- Holds a downward-looking velocity log under an underwater drone, guards it, and serves as the drone's rear feet.
- Datum: centre of the log's top face; x runs aft.
- Log: 114 mm across, 66 mm deep, 1.3 kg, with four M5 threads in its top at 30 mm radius, on the diagonals. Its lower face must see straight down and obliquely.
- Its 4 mm cable leaves its side 7 mm below the top, midway between forward and starboard, with a 12 mm plug moulded on.
- Two rails, 14 mm wide, run 67 mm to each side, with undersides 18 mm above the datum and M5 threads at x = −45 and 37.
- A round housing slides past above; its lowest line is 8 mm over the datum.
- The guard closes the belly between two frame plates, 74 mm to each side, a cover that ends at x = −65, and the tail panel, whose outer face is at x = 73 and whose lower edge is 7 mm over the datum.
- Floor: 73.5 mm below the datum.
- Either foot may take the drone's whole weight, 350 N, when it is set down.
- Sea water; 30 a year.

Seat, skirt and feet surround one instrument, so one sintered PA12 piece replaces a bracket, a ring and two skids. At 30 a year a mould would not pay.

The log hangs from a 6 mm plate. Only 2 mm is left between that plate and the housing above, less than a raised M5 head, so the log's four screws are countersunk. Along each side the plate thickens to an 18 mm pad that meets the rail; two M5 screws a side go up through it.

A skirt with a 4.5 mm wall and 0.5 mm of play surrounds the log. It stops 12 mm above the log's lower end and leaves the beams free. Two skids, 10 mm thick, go on down to the floor, 7.5 mm below the log, so the instrument doesn't touch a flat floor; a stone higher than that between the skids still can strike it. If half the weight pushes a skid sideways, 175 N at 20 mm bends its 47 x 8.5 mm section with about 6 MPa. The log goes in from below with its cable on it, so a slot in the skirt, 13 mm wide, runs from the cable's outlet down to the skirt's lower edge. With a closed hole that only passes the plug, the log couldn't be put in: its cable would have to slide 47 mm up inside the skirt, where 0.5 mm is left for its 4 mm. The slot opens the ring, but each skid also hangs from the plate. Even with no help from the skirt, 175 N at 73.5 mm would bend its 55 x 8.5 mm root with about 19 MPa, less than half of what sintered PA12 bears.

CAD program (OpenSCAD, mm):

```openscad
// Log guard. Holds the velocity log; its two skids are the rear feet.
//
// The origin lies on the log's axis, at the height of the drone's mid plane: the brief's datum, the log's top face, is at z = -94.

$fn = 96;
eps = 0.01;

MID = 167.5;  // mid plane above the floor
SLOT = 74;  // half width of the bay between the frame plates
TAIL_X = 288;
LEAD_HOLE = 13;
RAIL_SECTION = [14, 12];
RAIL_H = 70;
RAIL_W = SLOT - RAIL_SECTION[0] / 2;
RAIL_TOP = RAIL_H + RAIL_SECTION[1] / 2;
BELLY_END = 150;
BEAM_SCREW_X = 252;
LOG_X = 215;
LOG_D = 114;
LOG_H = [-94, -160];
LOG_EARS = [170, BEAM_SCREW_X];
LOG_SCREW_R = 30;
LOG_LEAD = [135, -101];  // its lead: angle, h
CLEAR = 5.5;  // M5
BOTH = [-1, 1];

SADDLE_W = SLOT - RAIL_SECTION[0] - 0.5;

top = LOG_H[0];
edge = SLOT - 0.5;

// A hole for an ISO 10642 screw, down from the origin.
module countersunk(d, depth) {
    r = CLEAR / 2;
    head = 1.12 * d;
    rotate_extrude()
        polygon([[0, 0.5], [0, -depth - eps], [r, -depth - eps], [r, r - head], [head + 0.5, 0.5]]);
}

// A box between limits.
module block(x, y, z) {
    translate([min(x), min(y), min(z)])
        cube([abs(x[1] - x[0]), abs(y[1] - y[0]), abs(z[1] - z[0])]);
}

module rod(d, z0, z1) {
    translate([0, 0, min(z0, z1)])
        cylinder(d = d, h = abs(z1 - z0), $fn = 192);
}

module rounded(points, r) {
    offset(r = r) offset(delta = -r) polygon(points);
}

module skid() {
    rotate([90, 0, 0])
        linear_extrude(10, center = true)
            rounded([[-28, top + 3], [28, top + 3], [24, -MID], [-20, -MID]], 3);
}

difference() {
    union() {
        block([BELLY_END + 2 - LOG_X, TAIL_X - LOG_X], [-edge, edge], [top, top + 6]);
        rod(LOG_D + 10, top + eps, LOG_H[1] + 12);
        for (side = BOTH) {
            block([LOG_EARS[0] - LOG_X - 9, LOG_EARS[1] - LOG_X + 9], [side * SADDLE_W, side * edge], [top, -RAIL_TOP]);
            translate([0, side * (LOG_D / 2 + 4), 0]) skid();
        }
    }

    rod(LOG_D + 1, top, -MID - eps);

    // Log screws
    for (a = [45, 135, 225, 315])
        rotate([0, 0, a])
            translate([LOG_SCREW_R, 0, top + 6])
                countersunk(5, 6);

    // Log guard screws
    for (x = LOG_EARS, side = BOTH)
        translate([x - LOG_X, side * RAIL_W, top - eps])
            cylinder(d = CLEAR, h = -RAIL_TOP - top + 2 * eps);

    // The log comes from below with its cable on it, so the cable's slot is open at the skirt's lower edge
    rotate([0, 0, LOG_LEAD[0]])
        hull()
            for (z = [LOG_LEAD[1], LOG_H[1]])
                translate([LOG_D / 2 - 1, 0, z])
                    rotate([0, 90, 0])
                        cylinder(d = LEAD_HOLE, h = 7);
}
```
